The rear of a spring balancer's round housing needs closing. In service a rod to the robot's arm takes the springs' force. But while the balancer is off the robot, its piston rests on this piece with 8 kN.
- Datum: the housing's rear face and its axis.
- Housing: 386 mm outside, 332 mm bore, with twelve M10 threads on a 360 mm circle, the first at 15°.
- Piston: 316 mm across, flat.
- Behind the piston stand a nut, 42 mm over its corners, and the rod's end. They reach 21.5 and 24 mm behind the housing's face while the piston rests, and a tool must get at them from behind.
- A removable cap, 196 mm across, closes that access. Inside it is hollowed 8 mm deep, with a 25 mm vent through its middle. Its four M6 screws sit on a 170 mm circle at 45° and enter up to 10 mm.
- Dusty hall. 40 a year.

A flat ring is enough here. It is 386 mm across to match the housing, with twelve 11 mm holes for its screws, and has a 120 mm opening in the middle. Nut and rod pass through that with 39 mm all round for the tool.

The thickness, 15 mm, comes from the nut. For the cap's screws 12 mm is enough: they enter 10 mm and find full thread without coming out on the piston's side. But 12 mm leaves the nut too little room: the nut then stands 21.5 − 12 = 9.5 mm out of the ring, and the cap is only 8 mm deep. So the nut lands on the cap 1.5 mm before the piston reaches the ring. With 15 mm the nut has 1.5 mm to spare, the rod's end dips 1 mm into the vent, and M10 × 25 screws still enter the housing by 10 mm. Strength follows easily. Even if the piston's 8 kN acted at the edge of the opening, half of it would bend the ring with 4,000 × (2 / π) × 120 mm = 306 Nm. Over the weakest section, through two holes of each kind, (386 − 120 − 22 − 12) × 15² / 6 = 8,700 mm³, that is 35 MPa. Each M10 screw carries 0.7 kN.

That load is also a danger: if these screws are undone while the balancer is off the robot, the springs throw the ring off. Nothing in the ring's shape warns of it. So an engraved aluminium sign, 100 × 50 mm, is glued on the paint before the balancer is closed, in the 74 mm between the cap and the screw heads: springs under load, undo the twelve screws only in a press.

S235 plate is laser cut, drilled and tapped. Edges that a hand meets are chamfered before painting.

The model, in build123d:

```python
"""Balancer cover."""

import math
from build123d import *

CLEAR = {3: 3.4, 4: 4.5, 5: 5.5, 6: 6.6, 8: 9, 10: 11, 12: 13.5, 16: 17.5, 20: 22, 24: 26}
BARREL_PCD, BARREL_SCREWS, CAP_PCD = 360, 12, 170
TOP = Plane.XY
CUT = Mode.SUBTRACT
ORIGIN = ((0, 0),)


def polar(radius, angle, centre=(0, 0)):
    return centre[0] + radius * math.cos(math.radians(angle)), centre[1] + radius * math.sin(math.radians(angle))


def ring(pcd, count, start=0.0, centre=(0, 0)):
    return [polar(pcd / 2, start + 360 * k / count, centre) for k in range(count)]


def circles(d, at=ORIGIN):
    with BuildSketch() as sketch:
        with Locations(*at):
            Circle(d / 2)
    return sketch.sketch


def slab(sketch, z0, z1, plane=TOP, mode=Mode.ADD):
    extrude(plane.offset(min(z0, z1)) * sketch, amount=abs(z1 - z0), dir=plane.z_dir, mode=mode)


def boss(d, z0, z1, at=ORIGIN, plane=TOP):
    slab(circles(d, at), z0, z1, plane)


def bore(d, z0, z1, at=ORIGIN, plane=TOP):
    slab(circles(d, at), z0, z1, plane, CUT)


with BuildPart() as part:
    boss(386, -15, 0)  # so thick that the piston rests on it before the nut meets the cap; a warning sign is glued on its rear
    bore(120, -15, 0)
    bore(CLEAR[10], -15, 0, ring(BARREL_PCD, BARREL_SCREWS, 15))
    bore(6, -15, 0, ring(CAP_PCD, 4, 45))

result = part.part
```
